- Job: the surface on which marked cassettes (40 x 28 x 6.2 mm, 2.5 g) wait in a row outside a laser marker. A pusher shoves the row sideways, the 40 mm side lying up the slope.
- Datum: u runs along the row from the tower wall's outer face; v runs up the 30 degree slope from the bottom edge of the lower guide.
- The lane inside the tower ends at u -4, with its surface 3.7 mm over the bed, measured square to it. Cassettes must step down from it.
- The bed ends at an upright wall at v 42.7, with a 1.5 mm bend radius at its foot. The housing's side ends at u 165.
- The bed has M3 threads at u 20 and 140, v 20 and 35. Nothing may stand up in the cassettes' way.
- Indoors, wiped often, handled by fingers.
- 200 a year.

Cassettes rub along this face for years and the operator wipes it, so it is bare stainless 304, laser cut from sheet brushed along the travel. There is no coating to wear through.

Thickness follows from the step. The bed lies 3.7 mm under the lane, and 2 mm sheet leaves a 1.7 mm drop. It also takes the countersinks for four M3 screws: they are 1.36 deep and leave 0.64 mm of metal below, so the heads lie flush.

The plate is 168 x 41.4 mm. It starts at u -3, 1 mm from the lane's end, so that no cassette tips into a gap, and ends flush with the housing. In v it runs from 0.4 to 41.8. That supports the 40 mm cassette over nearly its whole length and stays just clear of the bend at the wall's foot, which begins 0.87 mm before the wall. The corners are rounded by 1 mm. That alone would leave the laser-cut edges square, and at the open end fingers and the cloth run over them. So the plate is deburred all round, and its upper edges are chamfered by 0.3 mm.

The part in CadQuery (millimetres):

```python
"""Chute. x is u + 125 and y is v; z = 0 is the face that the cassettes lie on, and the plate's underside is at z = -2."""

import cadquery as cq

WIDTH = 290
CHUTE_X, CHUTE_W, CHUTE_T, CHUTE_GAP = 122, 41.4, 2, 0.4
CHUTE_SCREWS = [(x, a) for x in (145, 265) for a in (20, 35)]
CHUTE_EDGE = 0.3  # chamfer of the upper edges, for fingers and the cloth; the other edges are deburred


chute = (
    cq.Workplane("XY", origin=(CHUTE_X, CHUTE_GAP, -CHUTE_T))
    .box(WIDTH - CHUTE_X, CHUTE_W, CHUTE_T, centered=False)
    .edges("|Z")
    .fillet(1)
    .faces(">Z")
    .edges()
    .chamfer(CHUTE_EDGE)
    .faces(">Z")
    .workplane(origin=(0, 0, 0))
    .pushPoints(CHUTE_SCREWS)
    .cskHole(2 * 2, 6.72, 90)  # ISO 10642 M3
)

result = chute
```
